Design the upright wall round the upper part of a mobile robot's base. It hides the electrics, takes knocks from furniture, and must lift straight off with the deck for service, without a lead being unplugged.

Heights are from the top edge of the sloping band below it, which is 418 x 550 mm with 55 mm corners; the wall stands flush with that edge.
- The deck it hangs from has its top at 93.5 mm. A loose mat, 1.5 mm thick, lies on the deck and needs an edge to keep it in place.
- At the rear a fixed panel, 192 mm wide, spans 1 to 66 mm in height, 3 mm inside the wall's outer face. Its two switches and a socket sit at 36 mm, in the middle and 70 mm to each side. They are 29 mm across and stick out up to 11 mm past the wall.

Fifty a year. The robot works indoors.

At this volume a press tool is out of the question, and the shape is a plain band with four equal corners. It is cut by laser from 1.5 mm 5052, rolled at the corners to 55 mm and welded into a ring. The deck is welded inside it, which keeps the ring true, and both are coated black as one.

The wall is 95 mm high. It ends 1.5 mm above the deck, so its rim holds the loose mat and finishes level with it.

The switches stick out past the wall, so a closed window would trap the cover. The rear has a notch instead, 180 mm wide and 63 mm high, open at the bottom: the cover rises past the switches, which stay on their panel with their leads. The panel overlaps the notch by 6 mm at each side and 3 mm at the top, so no gap shows at these edges. The notch's upper corners are rounded by 6 mm.

The model, in FreeCAD:

```python
"""Base cover. z is measured from the floor: the sloping band's top edge, from which the brief gives heights, is at z = 150. The base's middle is at y = -117, and its rear is toward +y."""

import FreeCAD as App
import Part
from FreeCAD import Vector

BASE_W, BASE_L, BASE_R, BASE_Y = 418, 550, 55, -117
DECK_Z = 245
COVER_T = 1.5
BAND_Z = 140
BAND = 10
PORT_HALF = 96
PORT_SPAN = (151, 216)
Y, Z = Vector(0, 1, 0), Vector(0, 0, 1)


def rounded_box(x0, x1, y0, y1, z0, z1, r, axis):
    """A box between two corners, with its four edges along axis rounded."""
    box = Part.makeBox(x1 - x0, y1 - y0, z1 - z0, Vector(x0, y0, z0))
    edges = [e for e in box.Edges if abs(e.tangentAt(e.FirstParameter).dot(axis)) > 0.99]
    return box.makeFillet(r, edges)


def oblong(w, h, r, inset, v, start, end):
    return rounded_box(inset - w / 2, w / 2 - inset, v + inset - h / 2, v + h / 2 - inset, start, end, r - inset, Z)


cover = oblong(BASE_W, BASE_L, BASE_R, 0, BASE_Y, BAND_Z + BAND, DECK_Z)
cover = cover.cut(oblong(BASE_W, BASE_L, BASE_R, COVER_T, BASE_Y, BAND_Z + BAND, DECK_Z))
port = rounded_box(6 - PORT_HALF, PORT_HALF - 6, BASE_Y, BASE_Y + BASE_L, BAND_Z, PORT_SPAN[1] - 3, 6, Y)
cover = cover.cut(port)  # open below, so that the cover lifts off past the switches

result = cover.removeSplitter()
Part.show(result)
```
